The main brush of a robot vacuum has three rows of bristles and three flexible wipers. Design the wiper, which sweeps fine dust off hard floors toward the suction mouth.

All sizes are from the roller's axis and the middle of its length.

- Core: a tube 19 mm in diameter, 137 mm long. Its wall is 2.6 mm thick at the innermost holes and 2.1 mm at the outermost.
- Holes for each wiper: 1.8 mm in diameter, right through the wall, at 6, 24, 42 and 60 mm to both sides. They lie on a V that winds 70 degrees round the core over 66.5 mm each way.
- Bristles reach radius 18, and the floor lies there too. They bend under the head's weight of 1.4 N until the wiper touches.
- The housing's wall is at radius 19.5.
- Speed: 1,250 rpm.
- Must bend over grit and cable without tearing; wet dust.
- 150,000 a year.

At 1,250 rpm the tip strikes the floor at about 2.3 m/s, so it has to give way each time and spring back. Natural rubber does that and resists tearing.

The tip is at radius 17.7, 0.3 mm short of the bristles. They carry the head first, and the blade wipes once they have bent a little; a blade longer than the bristles would lift them off.

The section is 2.2 mm wide at the core, narrows to 1.2 mm by radius 11.1, and ends at 0.9 mm. The wide foot has room for glue, and the bending happens in the thin part above.

Eight studs, 1.8 mm thick and 1.9 mm long, fit the holes and set the V. They stop 0.2 to 0.7 mm short of the wall's inner face, and surplus glue escapes into the hollow core. The blade is 133 mm long.

Pressing in a mould whose parting follows the twist forms blade and studs together, already wound, so it isn't strained when fitted.

The model, in build123d:

```python
"""Roller blade."""

from build123d import *

SIDES = (1, -1)  # left, right
CORE_D = 19
CORE_L = 137
ROLLER_ROWS = 3
ROLLER_TWIST = 70
BLADE_R = 17.7  # the head lies on its tufts with its own weight, and sinks until the blades wipe too
STUDS = (6, 24, 42, 60)
STUD_D = 1.8
ROOT_L = 1.9


def discs(points, d):
    with BuildSketch() as sk, Locations(*[p[:2] for p in points]):
        Circle(d / 2)
    return sk.sketch


def disc(d, at=(0, 0)):
    return discs([at], d)


def outline(points):
    """A polygon; a third number rounds that corner."""
    turn = sum(a[0] * b[1] - a[1] * b[0] for a, b in zip(points, [*points[1:], points[0]]))
    with BuildSketch() as sk:
        Polygon(*[p[:2] for p in (points if turn > 0 else points[::-1])], align=None)
        for x, y, r in (p for p in points if len(p) > 2):
            fillet(sk.vertices().sort_by_distance((x, y, 0))[0], r)
    return sk.sketch


def on_chevron(along, lead=0):
    """Places on the core's skin, with z outward, on each of the rows that run so far ahead of the blades."""
    turn = lambda z: (z / (CORE_L / 2 - 2) - 0.5) * ROLLER_TWIST - lead
    return [Pos(0, 0, s * z) * Rot(0, 0, k * 360 / ROLLER_ROWS + turn(z)) * Pos(CORE_D / 2, 0) * Rot(0, 90, 0) for k in range(ROLLER_ROWS) for z in along for s in SIDES]


def chevron(section, half=CORE_L / 2 - 2, twist=ROLLER_TWIST, start=-ROLLER_TWIST / 2):
    """A section wound both ways from the roller's middle."""
    return [Solid.extrude_linear_with_rotation(Rot(0, 0, start) * section.face(), (0, 0, 0), (0, 0, s * half), s * twist) for s in SIDES]


r, tip = CORE_D / 2, BLADE_R
with BuildPart() as blade:
    add(chevron(outline([(r - 1, -1.1), (r + 0.6, -1.1), (r + 1.6, -0.6), (tip, -0.45), (tip, 0.45), (r + 1.6, 0.6), (r + 0.6, 1.1), (r - 1, 1.1)]) - disc(CORE_D)))
    add([place * Pos(0, 0, -ROOT_L) * Solid.make_cylinder(STUD_D / 2, ROOT_L + 0.4) for place in on_chevron(STUDS)[:2 * len(STUDS)]])

result = blade.part
```
